The hydraulic cylinder of a prosthetic knee rocks between the side walls of a cast aluminium frame, on one pin from each side. Each leg takes two, so 3,000 a year.

Distances are from the leg's middle plane, outward along the pivot axis. The cylinder has a PTFE-lined plain bush of 10 mm bore from 12 to 20 mm, where its side face lies. The bore has a 0.4 mm chamfer at each end. The frame's boss runs from 21 to 35 mm and is tapped M14 × 1 right through. A cover passes at about 38 mm.

The cylinder is already in place when the pins go in from outside, and they must come out again for service. They should also keep it from drifting sideways. Each carries up to 4.1 kN across its axis, and the cylinder rocks through as much as 18 degrees when the knee bends fully. Splash water gets in.

The pin is a screw and a bearing journal in one: turned from 420 stainless, hardened, with the journal ground to 9.97 mm for the lined bush.

The journal's full diameter is 5.2 mm long, so 4.1 kN presses the bush with 79 MPa. The M14 thread ends in a shoulder at 20.1 mm, 0.1 mm from the cylinder. The arc at the journal's root meets the edge of the bush's chamfer a little sooner, which leaves 0.06 mm of play on each side.

The journal's root is the weak section. A grinding wheel can't reach a sharp corner, so there is a round undercut of 1 mm radius, 0.3 mm deep. The load's centre is 3.2 mm away: 13 N m on a 9.37 mm section gives 160 MPa, before the notch raises it.

An 18 mm head, 2 mm thick, seats on the boss and ends at 37 mm, inside the cover. A 6 mm hex socket takes the key, and a chamfered tip finds the bush.

In a dry thread, only the grip under the head would keep the pin from unscrewing, and the rocking cylinder works at it with every step. So the thread goes in with medium-strength threadlocker, of a grade that cures on stainless steel. It is put on the four turns next to the head only, which keeps it out of the bush and lets the key still undo the pin. At each service the thread is cleaned and gets fresh threadlocker.

The model, in FreeCAD:

```python
"""Trunnion pin. Medium-strength threadlocker on the four turns next to its head secures it."""

from math import copysign, cos, radians, sin, sqrt, tan
import FreeCAD as App
import Part
from FreeCAD import Vector

LEAD = 0.5
RELIEF = 1.6
DOWN = Vector(0, 0, -1)
TRUNNION_Y = (21, 35)
PIN_D = 10
PIN_PLAY = 0.03
BUSH_LENGTH = 8
BASE_LUG = (18, 20, 9)
TRUNNION_THREAD, TRUNNION_HEAD, TRUNNION_KEY, TRUNNION_SHOULDER = (14, 1), (18, 2), (6, 6), BASE_LUG[1] + 0.1
TRUNNION_RELIEF = (1, 0.3)


def turned(*points):
    """Revolves an outline of (radius, z) about z. A third number is the radius of an arc that leads to that point."""
    edges = []
    for a, b in zip(points, points[1:] + points[:1]):
        start, end = Vector(a[0], 0, a[1]), Vector(b[0], 0, b[1])
        if len(b) > 2:
            chord = end - start
            rise = b[2] - sqrt(b[2] ** 2 - (chord.Length / 2) ** 2)
            side = Vector(-chord.z, 0, chord.x).normalize()
            middle = (start + end) * 0.5 + side * rise
            edges.append(Part.Arc(start, middle, end).toShape())
        else:
            edges.append(Part.LineSegment(start, end).toShape())
    return Part.Face(Part.Wire(edges)).revolve(Vector(0, 0, 0), Vector(0, 0, 1), 360)


def drilled(shape, at, along, d, depth, point=0):
    """A hole, full size to its depth; it ends flat, or in a drill's point of this angle."""
    shape = shape.cut(Part.makeCylinder(d / 2, depth, at, along))
    if point:
        end = at + along * depth
        shape = shape.cut(Part.makeCone(d / 2, 0, d / 2 / tan(radians(point / 2)), end, along))
    return shape


def threaded(thread, tip, shoulder, relief=RELIEF):
    """The points of an outside thread, from its chamfered tip to the relief at its shoulder."""
    r, way, root = thread[0] / 2, copysign(1, shoulder - tip), thread[0] / 2 - 0.7 * thread[1]
    return (root, tip), (r, tip + way * 0.7 * thread[1]), (r, shoulder - way * relief), (root, shoulder - way * relief), (root, shoulder)


r, (head, thick), (key, deep) = (PIN_D - PIN_PLAY) / 2, TRUNNION_HEAD, TRUNNION_KEY
tip, shoulder, seat = BASE_LUG[1] - BUSH_LENGTH + 0.3, TRUNNION_SHOULDER, TRUNNION_Y[1]
radius, dip = TRUNNION_RELIEF
pin = turned((0, tip), (r - LEAD, tip), (r, tip + 1), (r, shoulder - radius - 2 * dip), (r - dip, shoulder - radius), (r - dip + radius, shoulder, radius), *threaded(TRUNNION_THREAD, shoulder, seat),
             (head / 2, seat), (head / 2, seat + thick - 1), (head / 2 - 1, seat + thick), (0, seat + thick))
pin = drilled(pin, Vector(0, 0, seat + thick), DOWN, key - 0.05, deep + 1.5, 140)
corner = key / 2 / cos(radians(30))
hexagon = Part.makePolygon([Vector(corner * cos(radians(60 * (i % 6))), corner * sin(radians(60 * (i % 6))), seat + thick) for i in range(7)])
pin = pin.cut(Part.Face(hexagon).extrude(DOWN * deep)).removeSplitter()

result = pin
Part.show(result)
```
